This is the lower half of the flooded front body of an underwater vehicle, 124 mm across, split at the axis. x runs forward from the tail's face; the nose's seam is at 464.

At each end it closes on a neck 101.4 mm across and 20 long, with a round bead of 2.9 mm radius 15.5 mm from the seam. Pegs point down at x = 7 and 152.5 (3 mm) and 457 (5.4 mm). A dry housing lies inside from 149.5 to 429.5: 101.3 mm across, and 107 over its last 18 mm at each end, with a 5 mm taper between. A foam block 113.4 mm across fills 49 to 121.

The upper half is held by M3 screws at x = 26, 129, 232, 335 and 438, 57.7 mm each side. A belly hatch, 113.4 x 31.4 mm, covers x = 21.3 to 134.7, with M3 screws at 27 and 129; steel plates 70 x 28 mm stand on it about x = 68.

Lifting load 170 N, sea water, 50 a year.

Fifty a year won't pay for a mould, so I mill the shell from ABS and paint it. ABS is nearly as light as sea water, so thick sections hardly affect trim.

Five ribs, 50.8 mm in inner radius, stand where there is something to hold: the two necks, the screws and the slim part of the housing. Between them the wall thins to 5.2 mm with 6 mm coves, which makes room for the foam and the housing's larger ends. The ribs at x = 148 and 431 stand 1.5 mm clear of the housing, which its peg keeps from sliding.

Threaded inserts sit in the ribs at the seam. Grooves of 3 mm radius take the beads, and holes take the pegs, so the shell can neither slide nor turn.

The hatch lies on a flat seat 57.5 mm from the axis. Ledges 11 mm long at its ends carry its inserts, and the opening between them passes the plates. Keel holes of 6 mm drain the three bays ahead of the hatch, and slots at the seam let a blade pry the halves apart.

CAD program (CadQuery, mm):

```python
"""Lower shell."""

import math

import cadquery as cq

HULL_R = 62
SHELL_X = 459
NOSE_X = 923
LAND_R = 50.8
BEAD_AT = 15.5
BEAD_R = 3
PEG_AT = 7
PEG_D = 3
SHELL_L, COVE_R = NOSE_X - SHELL_X, 6
LANDS = [(0, 48), (122, 148), (225, 239), (328, 342), (431, SHELL_L)]  # ribs that carry the screws and the housing
BAYS = [(a[1], b[0]) for a, b in zip(LANDS, LANDS[1:])]
SHELL_SCREWS = [(SHELL_L / 2 + 103 * k, side * 57.7) for k in range(-2, 3) for side in (-1, 1)]
INSERT_D = 4
INSERT_L = 6
NICK_AT, NICK = 7.5, (2.5, 8, 60.5)  # pry slot across the seam at each end: width, height in each shell, floor
DRAIN_D = 6
KEEL_HOLES = [(a + b) / 2 for a, b in BAYS[1:]] + [SHELL_L - PEG_AT]  # the last takes the nose's peg
CAP_FLANGE = 6
CAN_PLAY = 1.5
CAN_X = SHELL_X + LANDS[1][1] + CAN_PLAY + CAP_FLANGE
SHELL_PEGS = [PEG_AT, CAN_X - CAP_FLANGE / 2 - SHELL_X]
HATCH_SPAN = (21, 135)
HATCH_W = 32
HATCH_CORNER = 6.5
HATCH_LEDGE = 11
HATCH_SEAT = 57.5
HATCH_SCREWS = [HATCH_SPAN[0] + 6, HATCH_SPAN[1] - 6]


def shell_section():
    """Half section of both shells: ribs with coves between them, and a groove for each bead."""

    def bead(face, x):
        return face.lineTo(x - BEAD_R, LAND_R).threePointArc((x, LAND_R + BEAD_R), (x + BEAD_R, LAND_R))

    floor = LAND_R + COVE_R
    d = COVE_R * math.sqrt(0.5)
    face = bead(cq.Workplane("XY").moveTo(0, LAND_R), BEAD_AT)
    for a, b in BAYS:
        face = (
            face.lineTo(a, LAND_R)
            .threePointArc((a + COVE_R - d, LAND_R + d), (a + COVE_R, floor))
            .lineTo(b - COVE_R, floor)
            .threePointArc((b - COVE_R + d, LAND_R + d), (b, LAND_R))
        )
    face = bead(face, SHELL_L - BEAD_AT)
    return face.lineTo(SHELL_L, LAND_R).lineTo(SHELL_L, HULL_R).lineTo(0, HULL_R).close()


def seam_nicks():
    return (
        cq.Workplane("XY")
        .pushPoints([(x, side * (NICK[2] + 4)) for x in (NICK_AT, SHELL_L - NICK_AT) for side in (-1, 1)])
        .slot2D(8, NICK[0], 90)
        .extrude(NICK[1], both=True)
    )


def hatch_outline(ends):
    """The hatch's opening on its seat, less a margin at its ends."""
    outline = cq.Sketch().rect(HATCH_SPAN[1] - HATCH_SPAN[0] - 2 * ends, HATCH_W).vertices().fillet(HATCH_CORNER)
    return cq.Workplane("XY", origin=(sum(HATCH_SPAN) / 2, 0, -HATCH_SEAT)).placeSketch(outline)


def keel_holes(places, diameter):
    """Drills from the seam plane down through the keel."""
    return cq.Workplane("XY").pushPoints([(x, 0) for x in places]).circle(diameter / 2).extrude(-HULL_R - 5)


shell = (
    shell_section()
    .revolve(180, (0, 0, 0), (-1, 0, 0))
    .cut(seam_nicks())
    .cut(cq.Workplane("XY").pushPoints(SHELL_SCREWS).circle(INSERT_D / 2).extrude(-(INSERT_L + 1.5)))
    .cut(keel_holes(KEEL_HOLES, DRAIN_D))
    .cut(keel_holes(SHELL_PEGS, PEG_D + 0.2))
    .cut(hatch_outline(0).extrude(-HULL_R))
    .cut(hatch_outline(HATCH_LEDGE).extrude(HULL_R, both=True))
    .cut(keel_holes(HATCH_SCREWS, INSERT_D))
)

result = shell
```
